A circuit board that reads a robot's joint sensors needs a housing on the robot's turning column, in coolant mist, to IP65.

- Board: 112 × 80 × 1.6 mm, M3 holes at 102 × 70 mm; sockets stand 6 mm above it.
- Column: a milled pad with four M5 threads at 64 × 44 mm. Room is 155 × 107 mm, centred on them.
- Lid: a flat plate that follows your outline. Its seven sockets reach 7 mm inside, and their short leads need about 10 mm above the board's sockets.

The board must come out without taking the housing off the robot. Build quantity is 400 a year.

Sealing decides the construction. A folded box has seams, and a die-casting tool won't pay at 400 a year, so I mill the box from solid 6061-T6. It is 146 × 100 × 40 mm.

The upper room, 116 × 84 mm, leaves 2 mm round the board. Below it a cross-shaped pocket goes 10 mm deeper. The four corners left standing carry the board's M3 threads. The M5 mounting screws sit in the pocket with their heads under the board, so the board lifts out while the box stays bolted down. Those four holes lead into the dry room, and each gets a copper sealing ring.

Above the board's sockets 18 mm remain, 7 for the lid's sockets and 11 for the leads. The rim has a groove 3 wide and 1.55 deep for a 2 mm O-ring, with the M4 lid screws outside it. Inside corners of 5.5 mm radius suit a 10 mm cutter.

The model, in OpenSCAD:

```openscad
// Resolver box.

$fn = 96;

PITCH = [[3, 0.5], [4, 0.7]];  // coarse pitches
CLEAR = 5.5;  // clearance hole of an M5 screw
SQUEEZED = 1.55;  // room of an O-ring with a cord of 2: 23% squeeze
GROOVE_W = 3;
RDC_L = 146;
RDC_W = 100;
RDC_H = 40;
BOARD_L = 112;
BOARD_W = 80;
BOARD_Z = 10;
RDC_FLOOR = 4;
eps = 0.01;

RDC_FEET = [for (x = [-32, 32], y = [-22, 22]) [x, y]];
LID_SCREWS = [for (i = [-1, 1], j = [-1, 1]) [i * (RDC_L / 2 - 6), j * (RDC_W / 2 - 6)]];
BOARD_SCREWS = [for (i = [-1, 1], j = [-1, 1]) [i * (BOARD_L / 2 - 5), j * (BOARD_W / 2 - 5)]];

module oblong(w, h, r) {
    offset(r = r) square([w - 2 * r, h - 2 * r], center = true);
}

// Holes from the current plane down into the piece.
module holes(points, d, depth) {
    for (p = points)
        translate([p[0], p[1], -depth]) cylinder(d = d, h = depth + 4);
}

// Blind tapped holes, drilled past the screw's tip.
module tapped(points, thread, engaged) {
    holes(points, thread, ceil(engaged + 3 * lookup(thread, PITCH) + 1));
}

// The groove of an O-ring with a cord of 2, around a rounded rectangle.
module groove(w, h, r) {
    translate([0, 0, -SQUEEZED])
        linear_extrude(SQUEEZED + eps)
            difference() {
                oblong(w + GROOVE_W, h + GROOVE_W, r + GROOVE_W / 2);
                oblong(w - GROOVE_W, h - GROOVE_W, r - GROOVE_W / 2);
            }
}

// The box's room, with the corners beyond x and y left standing.
module cross_outline(x, y) {
    offset(r = -2) offset(delta = 2)
        offset(r = 5.5) offset(delta = -5.5)
            union() {
                square([BOARD_L + 4, 2 * y], center = true);
                square([2 * x, BOARD_W + 4], center = true);
            }
}

module resolver_box() {
    difference() {
        linear_extrude(RDC_H) oblong(RDC_L, RDC_W, 6);

        translate([0, 0, RDC_FLOOR + BOARD_Z])
            linear_extrude(RDC_H) oblong(BOARD_L + 4, BOARD_W + 4, 5.5);
        translate([0, 0, RDC_FLOOR])
            linear_extrude(RDC_H) cross_outline(44, 28);

        translate([0, 0, RDC_H]) groove(BOARD_L + 12, BOARD_W + 12, 8);
        translate([0, 0, RDC_FLOOR]) holes(RDC_FEET, CLEAR, RDC_FLOOR + eps);
        translate([0, 0, RDC_FLOOR + BOARD_Z]) tapped(BOARD_SCREWS, 3, 7);
        translate([0, 0, RDC_H]) tapped(LID_SCREWS, 4, 8);
    }
}

resolver_box();
```
